- Job: the piston of the cylinder that closes a tree shear.
- Steel barrel, 100 mm bore, honed.
- Datum: the shoulder of the 56 mm rod. Its stub is 39 mm long: first a plain land, 43 mm across and 7 mm long, that carries an O-ring; then a 4 mm relief; then 28 mm of M42 × 2 thread.
- Takes a double-acting seal, 100 × 90 mm and 6.3 mm wide.
- Load: 230 bar on either side; it also stops the stroke at both ends.
- Must be tightened from its free end.
- 60 a year.

The piston runs in a honed steel bore, so I turn it from ductile iron, which slides on steel without seizing as readily as steel would. It is 99.9 mm across and 40 mm long, which covers the rod's stub with 1 mm to spare, so the rod's end never strikes the cap.

When it pulls, 230 bar on the ring round the rod gives 124 kN, and the M42 × 2 thread carries it. When it pushes, the piston bears on the rod's shoulder. The last 8 mm of the bore are plain, 43 mm across, with a small lead-in that guides the O-ring in.

The seal's groove is 5 mm deep and sits in the middle, with equal guiding lands on both sides. Two blind 10 mm holes in the free face, 71 mm apart, take a pin spanner.

CAD program (build123d, mm):

```python
"""Shear piston. z = 0 is its free face, with the spanner holes; the rod's shoulder bears on the other face, at z = 40."""

import math
from dataclasses import dataclass
from build123d import *

LEAD = 1  # chamfer of the outer edges; the bore's lead-in is half as wide and half as long again
SEAT_PRESS = 0.04  # off the bored seat of a spherical bearing
G12, G12_PITCH = 20.96, 1.814  # ISO 228 G1/2
TAIL_PIN_D = 50
SHEAR_HOSE_D = 19


@dataclass(frozen=True)
class Eye:
    """A weld-on cylinder eye and its ISO 12240-1 spherical plain bearing."""
    name: str
    pin: float
    seat: float
    outer_w: float
    inner_w: float
    inner_d: float
    r: float
    foot: float
    foot_w: float
    thick: float

    @property
    def bore(self):
        return round(self.seat - SEAT_PRESS, 2)


SHEAR_EYE = Eye("Shear", TAIL_PIN_D, 75, 28, 35, 56, 54, 55, 64, 25)


@dataclass(frozen=True)
class Port:
    """A weld-on port boss and the banjo fitting that goes in it."""
    name: str
    thread: float
    pitch: float
    d: float
    h: float
    spigot: float
    way: float
    hose: float
    banjo_d: float
    banjo_h: float
    tail: float


LARGE_PORT = Port("Large", G12, G12_PITCH, 32, 24, 14, 10, SHEAR_HOSE_D, 31, 28, 50)
CAP_NOSE = 14
CAP_PORT = 14
ROD_PORT = 2
ROOT_FACE = 1
ROD_NOSE = 8
DEEPEST_WELD = 12
GLAND_IN = 47
STUB_RING_W = 3
STUB_RIM = 2
STUB_LAND = STUB_RING_W + 2 * STUB_RIM
PISTON_SEAL_W, PISTON_SEAL_DEPTH, PISTON_PLAY = 6.3, 5, 0.1
RELIEF_W = 4


@dataclass(frozen=True)
class Ram:
    """A double-acting cylinder. Its own z runs from the base pin to the rod pin."""
    name: str
    bore: float
    outside: float
    rod: float
    stroke: float
    shortest: float
    cap: float
    piston: float
    gland_m: float
    rod_m: float
    pitch: float
    seal: float
    spanner: float
    eye: Eye
    port: Port
    speed: float
    bar: float

    @property
    def barrel(self):
        return CAP_NOSE + self.piston + self.stroke + GLAND_IN

    @property
    def ends(self):
        return self.shortest, self.shortest + self.stroke

    @property
    def rod_length(self):
        return self.shortest - 2 * self.eye.foot - self.cap - CAP_NOSE - 1

    @property
    def ports(self):
        return CAP_PORT, self.barrel - GLAND_IN + ROD_PORT

    @property
    def cap_weld(self):
        return (self.outside - self.bore) / 2 - ROOT_FACE

    @property
    def eye_weld(self):
        return min((self.rod - ROD_NOSE) / 2, DEEPEST_WELD)

    @property
    def seal_w(self):
        return self.seal + 3

    @property
    def stub(self):
        return self.rod_m + 1

    @property
    def thread_end(self):
        return self.piston - 1 - STUB_LAND - RELIEF_W

    @property
    def relief(self):
        return 1.6 * self.pitch

    @property
    def spanner_r(self):
        return (self.outside + self.rod + 2 * self.seal) / 4

    @property
    def piston_spanner_r(self):
        return (self.bore + self.rod_m) / 4


BAR = 200
SHEAR_RAM = Ram("Shear", 100, 115, 56, 220, 474, 18, 40, 105, 42, 2, 5, 10, SHEAR_EYE, LARGE_PORT, 130, BAR)


def shape(*corners, plane=Plane.XY):
    """A polygon; a corner given as (x, y, r) is rounded."""
    with BuildSketch(plane) as sketch:
        with BuildLine():
            Polyline(*(corner[:2] for corner in corners), close=True)
        make_face()
        for x, y, r in (corner for corner in corners if len(corner) == 3):
            fillet(sketch.vertices().sort_by_distance((x, y, 0))[0], r)
    return sketch.sketch


def lathe(*corners):
    """Revolves a half section, given as (radius, z), about z."""
    revolve(shape(*corners, plane=Plane.XZ), Axis.Z)


def drilled(at, way, d, depth, point=True):
    """A blind hole of that full depth from at, which ends in the drill's point."""
    axis, tip = Plane(at, z_dir=way), d / 2 / math.tan(math.radians(59)) if point else 0
    section = Plane(axis.origin, axis.x_dir, -axis.y_dir)
    revolve(shape((0, -1), (d / 2, -1), (d / 2, depth), (0, depth + tip), plane=section), Axis(at, way), mode=Mode.SUBTRACT)


ram = SHEAR_RAM

with BuildPart() as part:
    r, groove, low, top = (ram.bore - PISTON_PLAY) / 2, ram.bore / 2 - PISTON_SEAL_DEPTH, (ram.piston - PISTON_SEAL_W) / 2, ram.piston
    stub = ram.stub / 2
    lathe((ram.rod_m / 2, 0), (r - LEAD, 0), (r, LEAD), (r, low), (groove, low), (groove, low + PISTON_SEAL_W), (r, low + PISTON_SEAL_W),
          (r, top - LEAD), (r - LEAD, top), (stub + LEAD / 2, top), (stub, top - 1.5 * LEAD), (stub, top - STUB_LAND - LEAD), (ram.rod_m / 2, top - STUB_LAND - LEAD))
    for x in (ram.piston_spanner_r, -ram.piston_spanner_r):
        drilled((x, 0, 0), (0, 0, 1), ram.spanner, ram.spanner)

result = part.part
```
